Needed: the bearing block for a drone's folding antenna mast, 30,000 a year. It sits in a recess in the top of the body, round the mast's foot, and is visible.

x from the centreline, y rearward, z up from the shells' seam:
- Recess: floor at z 25.5, 1.6 mm thick; there it is 20.6 mm wide, from y 26.5 to 50.3, and its walls open upward by 0.6° each. The skin around is at about z 38.
- Holes of 2.5 mm in the floor at (±7, 29.3), reached from underneath.
- Mast: about 12.2 mm wide at the pin; it swings from lying rearward to upright.
- Hinge pin: steel, 2 mm thick and 20 mm long, across the body at y 36.5, z 32.8.
- Upright, the mast's front face passes y 31.65 at z 37.8 and must be stopped there.
- A sprung ball pushes the mast's foot upward with about 11 N at y 36.5.
- The mast is assembled into this part before both go into the recess.

The mast needs a cheek on each side and a stop in front, so a U open to the rear does it all: 20 mm wide outside, with a 13.2 mm slot that draft opens to 13.35 mm at the pin, which leaves the mast 0.6 mm a side. PC-ABS matches the body, and the pin's pressure is low: 11 N on two cheeks 3.25 mm thick there is 0.8 MPa.

The pin's holes are 2.1 mm and go right through. The recess walls, about 0.4 mm from the pin's ends, then keep the pin in, so it needs no head or clip.

The U's bridge is about 4.5 mm thick, enough for two thread-forming screws from below. The ball pulls 7.2 mm behind the screws and the front edge bears 2.5 mm ahead of them, so each screw sees about 21 N.

In the middle the bridge's rear face leans back toward its top. The mast meets only that top edge, at the longest lever from the pin, and always in the same place.

CAD program (CadQuery, mm):

```python
"""Hinge frame."""

import math
import cadquery as cq

SHUT_OFF = 3  # the edges of a window, where the mould's halves shut on each other, lean more
SCREW_L = 8
SCREW_PILOT = 1.75
MAST_DRAFT = 0.6
HINGE_Y = 36.5
HINGE_Z = 32.8
RECESS_FLOOR = 25.5
FRAME_W, FRAME_Y, FRAME_TOP, FRAME_SLOT, FRAME_SLOT_Y = 20, (26.8, 50), 37.8, 13.2, 31.3
STOP_W, STOP_Y = 8, (30.6, 31.65)  # the mast's stop leans in, so that only its top edge is met
FRAME_SCREW = (7, 29.3)
PIN_D = 2
PIN_PLAY = 0.1


def pairs(*spots):
    """Each (x, y) and its twin on the other side."""
    return [(side * x, y) for x, y in spots for side in (1, -1)]


def block(w, y0, y1, r, draft):
    """A block with round corners, as high as the frame; a negative draft widens it upward."""
    outline = cq.Sketch().rect(w, y1 - y0).vertices().fillet(r)
    return (
        cq.Workplane("XY", origin=(0, (y0 + y1) / 2, RECESS_FLOOR))
        .placeSketch(outline)
        .extrude(FRAME_TOP - RECESS_FLOOR, taper=draft)
    )


def pilots(spots, z, deep, screw=SCREW_L):
    """The holes for thread-forming screws, from z up; beyond the screw's full thread the core pin has draft."""
    straight = screw - 2
    holes = cq.Workplane("XY", origin=(0, 0, z - 1)).pushPoints(spots).circle(SCREW_PILOT / 2).extrude(straight + 1)
    ends = (
        cq.Workplane("XY", origin=(0, 0, z + straight))
        .pushPoints(spots)
        .circle(SCREW_PILOT / 2)
        .extrude(deep - straight, taper=0.7)
    )
    return holes.union(ends)


def hinge_bore(d, length=40):
    return cq.Workplane("YZ", origin=(0, HINGE_Y, HINGE_Z)).circle(d / 2).extrude(length / 2, both=True)


def stop_way():
    """What bounds the mast's stop; it widens downward, as the mould's halves shut along its sides."""
    y0, y1 = STOP_Y[0] - 0.5, STOP_Y[1] + 3
    high = FRAME_TOP - RECESS_FLOOR + 1
    wider = 2 * high * math.tan(math.radians(SHUT_OFF))
    return (
        cq.Workplane("XY", origin=(0, (y0 + y1) / 2, FRAME_TOP))
        .rect(STOP_W, y1 - y0)
        .workplane(offset=-high)
        .rect(STOP_W + wider, y1 - y0 + wider)
        .loft()
    )


def stop_side(y):
    """The part of the stop's way between its leaning face and y."""
    return (
        cq.Workplane("YZ")
        .polyline([(y, RECESS_FLOOR), (STOP_Y[0], RECESS_FLOOR), (STOP_Y[1], FRAME_TOP), (y, FRAME_TOP)])
        .close()
        .extrude(STOP_W, both=True)
        .intersect(stop_way())
    )


result = (
    block(FRAME_W, *FRAME_Y, 1, MAST_DRAFT)
    .cut(block(FRAME_SLOT, FRAME_SLOT_Y, FRAME_SLOT_Y + 30, 0.25, -MAST_DRAFT))
    .union(stop_side(STOP_Y[0] - 1))
    .cut(stop_side(STOP_Y[1] + 1))
    .cut(hinge_bore(PIN_D + PIN_PLAY))
    .cut(pilots(pairs(FRAME_SCREW), RECESS_FLOOR, SCREW_L))
)
```
